A magnetic angle sensor reads a disc magnet, 10 mm in diameter and 2.5 mm thick, on the end of a servo motor's steel shaft. Design the piece that holds the magnet there.

The shaft ends in a stub 9.99 mm in diameter and 7 mm long. From 1 mm behind its step, a flat 4.2 mm from the axis runs to the end. The sensor's face is 16.8 mm from the step and wants a gap of 1.5 mm. It tolerates 0.3 mm of offset in all. Steel close behind the magnet would weaken and distort the field. The hub has to come off for service, and must not slip in angle, since the motor's commutation depends on it. Speed is up to 3,000 rpm, with negligible torque. One per motor, 4,000 a year.

The field must not be drawn into the hub, so it is aluminium, 6061-T6. Concentricity matters most, which makes it a turned part.

Its length follows from the gap: 16.8 − 1.5 = 15.3 mm from the shaft's step to the magnet's face. The magnet is bonded into a seat 10.06 mm wide and 2.5 mm deep, so it can stand only 0.03 mm off centre. The shaft's bore is 10 mm and 7.5 mm deep, so the hub rests on the step and not on the shaft's end. Between steel and magnet 5.8 mm remain. An 8 mm hole joins the two seats and leaves a ledge under the magnet's rim.

An M4 thread, 4 mm from the step, takes a set screw that bears on the flat. That fixes the angle and lets the hub come off. With a 22 mm outside the wall is 6 mm, so a 6 mm screw stays below the surface.

CAD program (CadQuery, mm):

```python
"""Encoder hub. It holds the magnet on the axis, and away from the shaft's steel."""

import cadquery as cq

FLANGE_L = 13.5
FRAME_L = 122.5
BRACKET_L = 42
HOUSING_L = 27.5
X_FRAME = -FLANGE_L
X_BRACKET = X_FRAME - FRAME_L
X_HOUSING = X_BRACKET - BRACKET_L
X_PARTITION = X_HOUSING - HOUSING_L
LEAD = 0.5  # lead-in chamfer
X_ENCODER = -210
ENCODER_BORE = 10
X_SHAFT_END = -217
BASE_H = 22.5
ENCODER_HUB_D = 22
SET_SCREW_AT = 4
COUNT_MAGNET_D = 10
COUNT_MAGNET_T = 2.5
SENSOR_H = 1.2
SENSOR_GAP = 1.5
X_BOARD = X_PARTITION - BASE_H


def turned(profile):
    return cq.Workplane("XZ").polyline(profile).close().revolve(360, (0, 0), (0, 1))


def bore(profile):
    """All between the profile and the axis."""
    return turned([(0, profile[0][1]), *profile, (0, profile[-1][1])])


ENCODER_HUB_L = X_ENCODER - X_BOARD - SENSOR_H - SENSOR_GAP
ENCODER_HUB_BORE = [(ENCODER_BORE / 2 + LEAD, 0), (ENCODER_BORE / 2, LEAD), (ENCODER_BORE / 2, X_ENCODER - X_SHAFT_END + 0.5)]
MAGNET_SEAT = [(COUNT_MAGNET_D / 2 + 0.33, ENCODER_HUB_L), (COUNT_MAGNET_D / 2 + 0.03, ENCODER_HUB_L - 0.3), (COUNT_MAGNET_D / 2 + 0.03, ENCODER_HUB_L - COUNT_MAGNET_T)]
HUB_HOLE_D = 8

set_screw_hole = (
    cq.Workplane("XZ", origin=(0, ENCODER_HUB_D / 2, SET_SCREW_AT))
    .circle(4 / 2)
    .extrude(ENCODER_HUB_D / 2)
)

result = (
    cq.Workplane("XY")
    .circle(ENCODER_HUB_D / 2)
    .extrude(ENCODER_HUB_L)
    .edges("%CIRCLE")
    .chamfer(LEAD)
    .cut(bore(ENCODER_HUB_BORE))
    .cut(bore(MAGNET_SEAT))
    .faces(">Z")
    .workplane()
    .hole(HUB_HOLE_D)
    .cut(set_screw_hole)
)
```
